This is the planet gear of the fast first stage in a 100 W servo gearhead.

- It meshes with a sun of 36 teeth and a fixed ring of 96, both module 0.4 and 20°. Its axis is 13.2 mm from theirs.
- The sun's teeth are 0.02 mm thinner than half the pitch, and the ring's spaces 0.02 mm wider. Backlash is to be 0.03 mm at both.
- It runs on a needle cage, 3 mm inside, 5 mm outside and 7 mm long, with no ring between. The needles need 0.01 mm of play.
- Thrust washers, 7.5 mm across, stand 7.2 mm apart on either side.
- Peak load is 44 N at each mesh and 88 N on the needles.
- Speed on its pin is up to 3,500 rpm, in grease, in both directions.
- Three go into each gearhead: 15,000 a year.

Sun and ring leave (96 - 36) / 2 = 30 teeth. The face is 7 mm, as long as the needle cage, and keeps 0.2 mm of end play between the washers.

The needles roll in the gear's own bore, so bore and teeth both need a hard skin over a tough core. I use 16MnCr5, turned, hobbed and case-hardened, and then grind the bore to 5.01 mm. That is the cage plus its play. The 0.2 mm chamfers at both mouths let the cage in and leave the washers a flat rim to run on.

The flanks are not finished after hardening. Thinning the teeth by 0.01 mm brings the backlash to 0.03 mm at both meshes, which gives room for distortion.

Strength is ample. Each tooth bends both ways in a turn, but 44 N over 7 mm gives only about 45 MPa. The rim between bore and tooth roots is 3.0 mm thick.

The part in build123d (millimetres):

```python
"""Input planet."""

import math
from build123d import *

EDGE = 0.3
MODULE = 0.4
PRESSURE_ANGLE = 20
SUN_BACKLASH = 0.02
THINNING = SUN_BACKLASH / 2  # of this planet's teeth; its sun's are thinned by 0.02, which makes the backlash there 0.03
IN_PLANET_TEETH = 30
IN_FACE = 7
PIN_D, NEEDLE_D, NEEDLE_PLAY, BORE_EDGE = 3, 1, 0.01, 0.2  # needle cages K3x5


def polar(r, degrees):
    return r * math.cos(math.radians(degrees)), r * math.sin(math.radians(degrees))


def corners(outline):
    """A turned outline as (radius, z), with its chamfers drawn out. It is closed, so the first and the last point can take one too."""
    plain, points = [Vector(p[0] / 2, p[1]) for p in outline], []
    for k, (p, here) in enumerate(zip(outline, plain)):
        points += [here + (other - here).normalized() * p[2] for other in (plain[k - 1], plain[(k + 1) % len(plain)])] if len(p) > 2 else [here]
    return [(p.X, p.Y) for p in points]


def half_section(outline):
    with BuildSketch(Plane.XZ) as section:
        Polygon(*corners(outline), align=None)
    return section.sketch


def mouth(d, z, way, edge=EDGE):
    """The chamfered start of a bore that runs from z in that direction."""
    return [(d + 2 * edge, z), (d, z + way * edge)]


def flank(teeth, r_from, r_to, thinner, steps=4):
    """Radius and half angle along one involute flank, from the root to the tip."""
    base = MODULE * teeth / 2 * math.cos(math.radians(PRESSURE_ANGLE))
    involute = lambda a: math.tan(a) - a
    half = (math.pi / 2 - thinner / MODULE) / teeth + involute(math.radians(PRESSURE_ANGLE))
    radii = [r_from + (r_to - r_from) * k / steps for k in range(steps + 1)]
    return [(r, math.degrees(half - involute(math.acos(min(base / r, 1))))) for r in radii]


def toothed(teeth, root_d, tip_d, thinner):
    """A wheel's face, with a tooth on +X."""
    side, step = flank(teeth, root_d / 2, tip_d / 2, thinner), 360 / teeth
    (root, at_root), (tip, at_tip) = side[0], side[-1]
    with BuildSketch() as face:
        with BuildLine():
            edges = []
            for a in (k * step for k in range(teeth)):
                edges += [Edge.make_spline([Vector(polar(r, a + way * half)) for r, half in side]) for way in (-1, 1)]
                edges.append(Edge.make_three_point_arc(polar(tip, a - at_tip), polar(tip, a), polar(tip, a + at_tip)))
                edges.append(Edge.make_three_point_arc(polar(root, a + at_root), polar(root, a + step / 2), polar(root, a + step - at_root)))
            add(edges)
        make_face()
    return face.sketch


def tip_d(teeth):
    return MODULE * (teeth + 2)


def root_d(teeth):
    return MODULE * (teeth - 2.5)


def spur(teeth, thinner=THINNING):
    return toothed(teeth, root_d(teeth), tip_d(teeth), thinner)


PLANET_BORE = PIN_D + 2 * NEEDLE_D + NEEDLE_PLAY
teeth = IN_PLANET_TEETH
width = IN_FACE

with BuildPart() as planet:
    extrude(spur(teeth), width)
    revolve(half_section([(0, 0), *mouth(PLANET_BORE, 0, 1, BORE_EDGE), *mouth(PLANET_BORE, width, -1, BORE_EDGE)[::-1], (0, width)]), Axis.Z, mode=Mode.SUBTRACT)

result = planet.part
```
